A toothed belt has to be kept on its pulley, and this part does it at each end of the teeth. A slide has two pulleys, so we need 1,200 a year.

The pulley is 16 mm wide and 23.1 mm across its tooth tips; the belt is 15 mm wide and its back runs at 25.5 mm diameter. From each end face of the teeth stands an 18 mm collar. Its first 1.0 mm is solid, and then a thin rim, bored 16, goes on for 0.8 mm and can be spread.

The pulley goes in through a 27.5 mm bore. A fixed face stands 2.5 mm outboard of the teeth's end face. The belt only brushes the part sideways, at up to 80 rpm, and must not climb it or be cut by it.

The belt needs a wall higher than its back that does not scrape its edge. I make a 27 mm disc of 1 mm sheet, which stands 0.7 mm above the belt's back and still passes the 27.5 mm bore.

From the tooth tips outward it flares away by 15°, so a wandering belt meets a slope and is led back. The flare takes the outer face to about 1.6 mm from the teeth, which leaves 0.9 mm to the fixed face.

The 18.1 mm hole drops over the collar. The sheet is as thick as the collar's solid part is long, so the rim can be spread over it, and no screws are needed.

At 1,200 a year a small press tool pays. It flares and pierces a laser-cut blank. 5052-H32 bends well, and the inside radius of 2 mm is twice the thickness.

The model, in CadQuery:

```python
"""Pulley flange."""

import math
import cadquery as cq

BELT_PITCH = 3
PITCH_LINE = 0.38
TEETH = 25
PITCH_R = TEETH * BELT_PITCH / (2 * math.pi)
PULLEY_R = PITCH_R - PITCH_LINE
FLANGE_D, FLANGE_T, FLANGE_BORE, FLARE, FLARE_R = 27, 1, 18.1, 15, 2  # flared by 15 degrees from the tips of the teeth


def flange_face(z, inner, outer):
    """The points of a flange's face from the radius inner to outer: z = 0 on the belt's side, FLANGE_T on the other.

    They are the inner end, the start, middle and end of the bend, and the outer end.
    """
    flare = math.radians(FLARE)
    knee = PULLEY_R - z * math.tan(flare / 2)
    radius = FLARE_R + FLANGE_T - z
    start = knee - radius * math.tan(flare / 2)
    bend = [(start + radius * math.sin(a), z + radius * (1 - math.cos(a))) for a in (0, flare / 2, flare)]
    return [(inner, z), *bend, (outer, z + (outer - knee) * math.tan(flare))]


near = flange_face(0, FLANGE_BORE / 2, FLANGE_D / 2)
far = flange_face(FLANGE_T, FLANGE_BORE / 2, FLANGE_D / 2)

result = (
    cq.Workplane("XZ")
    .moveTo(*near[0])
    .lineTo(*near[1])
    .threePointArc(near[2], near[3])
    .lineTo(*near[4])
    .lineTo(*far[4])
    .lineTo(*far[3])
    .threePointArc(far[2], far[1])
    .lineTo(*far[0])
    .close()
    .revolve(360, (0, 0, 0), (0, 1, 0))
)
```
